- Joins one arm of a quadcopter to its centre frame, and sets the arm's direction and twist.
- Distances run outward from the craft's centre, along the arm.
- Arm: aluminium tube, 22.225 mm outside and 20.4 mm inside. Its inner end is at 97 mm, sawn to ±0.3 mm. It has 3 mm dowel holes, top and bottom, at 105 mm.
- Frame: two flat aluminium plates with 31 mm between them, and the tube midway. Their arms are 26 mm wide and end at 141 mm. Each has 3.1 mm dowel holes at 105 and 131 mm.
- Three motor leads leave the tube's inner end.
- Worst load, a hard landing: 142 N up at 277 mm, and 5.4 N m twisting the tube.
- Dry; four per craft, 600 a year.

Bending is the main load. At the block's inner end, 95 mm out, it reaches 142 × 182 = 25,800 N mm, and the plates take it as a pair of forces: 25,800 / 31 = 830 N, pulling in one and pushing in the other. So I need a sleeve for the tube and a bonding pad against each plate.

The block is 46 mm long and milled from 6061 bar. Its pads are 12 mm wide, which puts about 1.5 MPa on the glue. The sleeve between them has a 1.2 mm wall, and 7.5 mm radii lead into the pads.

The bore is 22.4 mm, for a glue line of 0.09 mm over 44 mm of tube. At the inner end it narrows to 21.5 mm, still wider than the tube's own bore, so the leads pass freely. That shoulder stays 1 mm clear of the tube. The saw cut therefore locates nothing: 3 mm dowels through block, plates and tube set length and twist.

The part in build123d (millimetres):

```python
"""Root block. Along x from its inner end."""

from build123d import *

CUT = Mode.SUBTRACT
TUBE_FROM = 97
TUBE_SEAT = 22.4  # leaves a glue line of 0.09
TUBE_END_GAP = 1  # to the shoulder in the bore, so that the dowels alone place a tube sawn to +-0.3
PIN_D = 3
BLOCK_FROM, BLOCK_TO, BLOCK_W, BLOCK_H = 95, 141, 12, 31
BLOCK_WALL, BLOCK_BLEND, BLOCK_CORE = 1.2, 7.5, 21.5  # milled from flat bar, bored for the tube
PEGS = (105, 131)


def turned(points):
    """A solid about z from its half section (radius, z)."""
    return Solid.revolve(Face(Wire.make_polygon([(r, 0, z) for r, z in points])), 360, Axis.Z)


BLOCK_L, BLOCK_STOP, BLOCK_LEAD_IN = BLOCK_TO - BLOCK_FROM, TUBE_FROM - TUBE_END_GAP - BLOCK_FROM, 0.4


def block_section():
    """A sleeve between two pads, which are bonded to the plates."""
    with BuildSketch(mode=Mode.PRIVATE) as sketch:
        Circle(TUBE_SEAT / 2 + BLOCK_WALL)
        RectangleRounded(BLOCK_W, BLOCK_H, 0.5)
        fillet([v for v in sketch.vertices() if 1 < abs(v.Y) < TUBE_SEAT / 2], BLOCK_BLEND)
        Circle(BLOCK_CORE / 2, mode=CUT)
    return sketch.sketch


section, r = block_section(), TUBE_SEAT / 2
with BuildPart() as part:
    with BuildSketch(Plane.YZ):
        add(section)
    extrude(amount=BLOCK_L)
    add(turned([(0, BLOCK_STOP), (r, BLOCK_STOP), (r, BLOCK_L - BLOCK_LEAD_IN), (r + BLOCK_LEAD_IN, BLOCK_L), (0, BLOCK_L)]), rotation=(0, 90, 0), mode=CUT)
    with Locations([(at - BLOCK_FROM, 0, 0) for at in PEGS]):
        Cylinder(PIN_D / 2, BLOCK_H, mode=CUT)

result = part.part
```
